Needed: the driven pulley for the roll axis of a robot's forearm. It sits on the hollow input shaft of a reducer, and cables pass through its middle.

Datum: the shaft's end face; distances count away from the reducer.
- Shaft end: 64 mm outside, 46 bore, six M4 threads on a 55 circle. It stands 8 mm out of the reducer's housing.
- A tube of 33.6 mm with the cables runs through the bore and turns separately.
- Belt: HTD 5M, 9 mm wide, its middle at 16 mm. The motor's pulley has 26 teeth and one rim, on the side away from the reducer. The speed must fall by about 1.7.
- The housing's floor lies at 28 mm; the room round the belt has a radius of 62.
- The belt is already in place, and the pulley enters its loop from the reducer's side.
- Peak 9.6 N m, 3,400 rpm, reversing.
- 300 a year.

The ratio gives 44 teeth, 44 / 26 = 1.69. The size also suits the hollow shaft: with 40 teeth the groove roots would lie at 29.1 mm radius and break into the screw holes, which reach 29.75. With 44 they lie at 32.2.

Belt pull at the peak is only 9.6 / 0.035 = 275 N, so aluminium 6061-T6 will do, and it keeps the fast side light. The body is turned from bar; grooves and holes are then milled in one set-up, clocked on the bore that was turned together with the recess, so that the teeth run true to the shaft.

The toothed part is 11 mm wide for the 9 mm belt. It has one rim, 75 mm across, on the reducer's side. The other end stays open, so that the pulley can slide into the waiting loop; the rim of the motor's pulley keeps the belt from running off there.

A recess 3 mm deep centres the pulley on the 64 mm shaft end. Six M4 screws pass right through, and their heads end at 25.5 mm, 2.5 short of the floor. The bore is 46 like the shaft's, 6.2 mm clear of the cable tube.

CAD program (CadQuery, mm):

```python
"""Roll pulley. z = 0 is the reducer's mounting face; the shaft's end, the brief's datum, lies at z = -48, and the brief's distances run from there toward -z."""

import math
import cadquery as cq

CLEARANCE = {3: 3.4, 4: 4.5, 5: 5.5, 6: 6.6, 8: 9, 10: 11, 12: 13.5, 16: 18}
LEAD_IN = 0.5
BELT_PITCH = 5
BELT_Z = 24
PITCH_LINE = 0.57
ROLL_PULLEY_TEETH = 44
GROOVE_R, GROOVE_DEPTH, GROOVE_FLARE, GROOVE_TIP = 1.6, 2.2, 6, 0.45  # HTD 5M: root radius, depth, degrees a flank, tip radius
PLATE_THICK = 6
BELT_CASE_Y = (108, 152)
NOSE_Y = 190
ROLL_INPUT, ROLL_INPUT_PCD, ROLL_INPUT_Z, ROLL_BORE = 64, 55, -48, 46


def polar(r, angle):
    return r * math.cos(math.radians(angle)), r * math.sin(math.radians(angle))


def pitch_radius(teeth):
    return teeth * BELT_PITCH / (2 * math.pi)


def groove_wall(teeth):
    """The +y half of the groove on +x: its root, both ends of the flank, and the middle and the end of the tip's radius."""
    tip = pitch_radius(teeth) - PITCH_LINE
    along_flank, inward = cq.Vector(*polar(1, GROOVE_FLARE)), cq.Vector(*polar(1, GROOVE_FLARE - 90))
    centre = cq.Vector(tip - GROOVE_DEPTH + GROOVE_R, 0)
    foot = centre - inward * (GROOVE_R + GROOVE_TIP)
    corner = foot + along_flank * (math.sqrt((tip - GROOVE_TIP) ** 2 - foot.dot(inward) ** 2) - foot.dot(along_flank))
    outward = corner.normalized()
    points = (
        centre - cq.Vector(GROOVE_R, 0),
        centre - inward * GROOVE_R,
        corner + inward * GROOVE_TIP,
        corner + (inward + outward).normalized() * GROOVE_TIP,
        outward * tip,
    )
    return [(p.x, p.y) for p in points]


def pulley_grooves(teeth, z, height):
    root, start, end, bend, crest = groove_wall(teeth)
    out = tuple(1.05 * v for v in crest)

    def low(point):
        return point[0], -point[1]

    groove = (
        cq.Workplane("XY", origin=(0, 0, z))
        .moveTo(*low(start))
        .threePointArc(root, start)
        .lineTo(*end)
        .threePointArc(bend, crest)
        .lineTo(*out)
        .lineTo(*low(out))
        .lineTo(*low(crest))
        .threePointArc(low(bend), low(end))
        .close()
        .extrude(height)
        .val()
    )
    return cq.Workplane("XY").polarArray(0, 0, 360, teeth).eachpoint(lambda place: groove.moved(place))


ROLL_BELT_Z = BELT_CASE_Y[0] - PLATE_THICK + BELT_Z - NOSE_Y
ROLL_PULLEY_R, ROLL_PULLEY_Z = pitch_radius(ROLL_PULLEY_TEETH) - PITCH_LINE, (ROLL_BELT_Z - 5.5, ROLL_BELT_Z + 5.5)
ROLL_PULLEY_HUB, ROLL_PULLEY_FLANGE = 70, 75
ROLL_PULLEY_PROFILE = [
    (ROLL_BORE / 2, ROLL_PULLEY_Z[0]),
    (ROLL_PULLEY_R, ROLL_PULLEY_Z[0]),
    (ROLL_PULLEY_R, ROLL_PULLEY_Z[1]),
    (ROLL_PULLEY_FLANGE / 2, ROLL_PULLEY_Z[1]),
    (ROLL_PULLEY_FLANGE / 2, ROLL_PULLEY_Z[1] + 1.5),
    (ROLL_PULLEY_HUB / 2, ROLL_PULLEY_Z[1] + 1.5),
    (ROLL_PULLEY_HUB / 2, ROLL_INPUT_Z + 3),
    (ROLL_INPUT / 2, ROLL_INPUT_Z + 3),
    (ROLL_INPUT / 2, ROLL_INPUT_Z),
    (ROLL_BORE / 2, ROLL_INPUT_Z),
]

# Clearance holes for the M4 screws into the reducer's input
screw_holes = (
    cq.Workplane("XY", origin=(0, 0, ROLL_PULLEY_Z[0]))
    .polarArray(ROLL_INPUT_PCD / 2, 0, 360, 6)
    .circle(CLEARANCE[4] / 2)
    .extrude(ROLL_INPUT_Z - ROLL_PULLEY_Z[0] + 1)
)

pulley = (
    cq.Workplane("XZ")
    .polyline(ROLL_PULLEY_PROFILE)
    .close()
    .revolve(360, (0, 0, 0), (0, 1, 0))
    .faces(">Z")
    .edges("%CIRCLE")
    .chamfer(LEAD_IN)
    .faces("<Z")
    .edges(cq.selectors.RadiusNthSelector(0))
    .chamfer(LEAD_IN)
    .cut(pulley_grooves(ROLL_PULLEY_TEETH, ROLL_PULLEY_Z[0], ROLL_PULLEY_Z[1] - ROLL_PULLEY_Z[0]))
    .cut(screw_holes)
)

result = pulley
```
